- Carries the left lower ends of a scissor lift on a pipe crawler: one fixed pivot and one sliding end.
- Datum: chassis top over the rear axle; distances to the left from the middle plane, y forward, z up.
- Fixed pivot: 8 mm shoulder screw at y = -31, z = 12.24. The link's bush ends 45.96 mm out; the screw's head starts at 50.
- Sliding end: plastic slider 12 mm high and 20 mm long, its centre moving from y = 170 to 246 at the same height; the track's ends are the lift's hard stops. The slider's body lies 48 to 52 mm out, with a 16 mm high flange outside that.
- M4 threads below, as (out, y): (48, -45.5), (51.5, 72), (51.5, 140), (51.5, 273).
- Room: 58 mm out, 40 mm up.
- Lowering by rope pulls the pivot up with 225 N.
- Grit and water. 200 a year.

Pivot and track must share one height, so I mill both in one piece of 6061 and cut hole and slot in the same setting. A thin foot, 3.5 mm, joins them and takes the four screws.

The pivot ear starts 46.2 mm out, 0.24 mm from the bush, and is 3.8 mm thick. The track wall is 3.7 mm thick, so the slider's 4 mm body keeps its flange 0.3 mm free. The slot is 12.2 mm high, and its 96 mm length is the 76 mm travel plus the slider.

Under the rope load the rear screw takes most of it: 225 × 103/117.5 = 197 N. On the tab, 10 × 3.5 mm, at 5.5 mm from the ear, that bends with 53 MPa. The foot just ahead of the ear, 9.8 × 3.5 mm, bends more in this sum: the next screw holds the other 28 N, 79 mm away, which makes 110 MPa. Both are well within 6061-T6, which yields at about 276 MPa. I place the tab in line with the ear so the pull does not twist it. The ear slopes down forward into the foot, which spreads the load.

CAD program (build123d, mm):

```python
"""Left base rail."""

import math
from build123d import *

UP = (0, 0, 1)
CLEARANCE = {2: 2.4, 2.5: 2.9, 3: 3.4, 4: 4.5, 5: 5.5}
POINT = math.tan(math.radians(20)) / 2  # height of a 140 degree drill point over its diameter
PLATE = 4.76  # stainless plate of lid, side covers and links
WHEEL_D = 120
AXLE_Z = WHEEL_D / 2
SEAT = 34
DECK = SEAT + PLATE
PIVOT_Y = -31
PIVOT_Z = 111
SLIDE_RAISED = 170
SLIDE_FOLDED = 246
JOURNAL_D = 8
RAIL_X, RAIL_FOOT, RAIL_EAR, RAIL_TRACK, RAIL_Y = (46.2, 56), 3.5, 50, (48, 51.7), (-50.5, 279)
RAIL_SCREWS = [(48, -45.5), (51.5, 72), (51.5, 140), (51.5, 273)]
SLOT_W = 12.2
SLIDER_L = 20
SLOT_Y, SLOT_L = (SLIDE_RAISED + SLIDE_FOLDED) / 2, SLIDE_FOLDED - SLIDE_RAISED + SLIDER_L


def out(side):
    return (side, 0, 0)


def across_x(x):
    return Plane.YZ.offset(x)


def outline(plane, points):
    """A polygon on plane; a third number rounds that corner."""
    with BuildSketch() as flat:
        Polygon(*[p[:2] for p in points], align=None)
        for x, y, radius in (p for p in points if len(p) > 2):
            fillet(flat.vertices().sort_by_distance((x, y, 0))[0], radius)
    return plane * flat.face()


def section(*points):
    """Half the section of a round piece from (diameter, z) pairs; a third number chamfers that corner."""
    spots, line = [Vector(p[0] / 2, 0, p[1]) for p in points], []
    for k, p in enumerate(points):
        line += [spots[k] + (spots[n % len(spots)] - spots[k]).normalized() * p[2] for n in (k - 1, k + 1)] if len(p) > 2 else [spots[k]]
    return Face(Wire.make_polygon(line))


def bore(*steps, lead=0, tip=False):
    """Cuts a stepped hole, (diameter, depth) for each step, at the present locations."""
    line, top = [(0, 0)], 0
    for d, depth in steps:
        line += [(d + 2 * lead, 0), (d, -lead), (d, -depth)] if lead and not top else [(d, -top), (d, -depth)]
        top = depth
    add(Solid.revolve(section(*line, (0, -top - tip * POINT * steps[-1][0])), 360, Axis.Z), mode=Mode.SUBTRACT)


side = -1

(x0, x1), (y0, y1), high = RAIL_X, RAIL_Y, PIVOT_Z - AXLE_Z - DECK
tab, neck = RAIL_SCREWS[0][0], PIVOT_Y - 11.5
foot = [(tab - 5, y0, 1), (tab + 5, y0, 1), (tab + 5, neck, 2.5), (x1, neck), (x1, y1), (x0, y1), (x0, neck + 0.5, 2.5), (tab - 5, neck + 0.5)]
with BuildPart() as rail:
    extrude(outline(Plane.XY, [(side * x, *rest) for x, *rest in foot]), RAIL_FOOT, UP)
    extrude(outline(across_x(side * x0), [(PIVOT_Y - 9, 0), (PIVOT_Y + 30, 0), (PIVOT_Y + 30, RAIL_FOOT), (PIVOT_Y + 22, RAIL_FOOT, 5), (PIVOT_Y + 5, high + 8, 8), (PIVOT_Y - 9, high + 8, 7.5)]), RAIL_EAR - x0, out(side))
    ends = (SLOT_Y - SLOT_L / 2 - 6, SLOT_Y + SLOT_L / 2 + 6)
    extrude(outline(across_x(side * RAIL_TRACK[0]), [(ends[0], RAIL_FOOT), (ends[1], RAIL_FOOT), (ends[1], high + 11, 8), (ends[0], high + 11, 8)]), RAIL_TRACK[1] - RAIL_TRACK[0], out(side))
    with BuildSketch(across_x(0)):
        with Locations((SLOT_Y, high)):
            SlotOverall(SLOT_L, SLOT_W)
        with Locations((PIVOT_Y, high)):
            Circle(JOURNAL_D / 2)
    extrude(amount=side * x1, mode=Mode.SUBTRACT)
    with Locations(*[(side * x, y, RAIL_FOOT) for x, y in RAIL_SCREWS]):
        bore((CLEARANCE[4], RAIL_FOOT))

result = rail.part
```
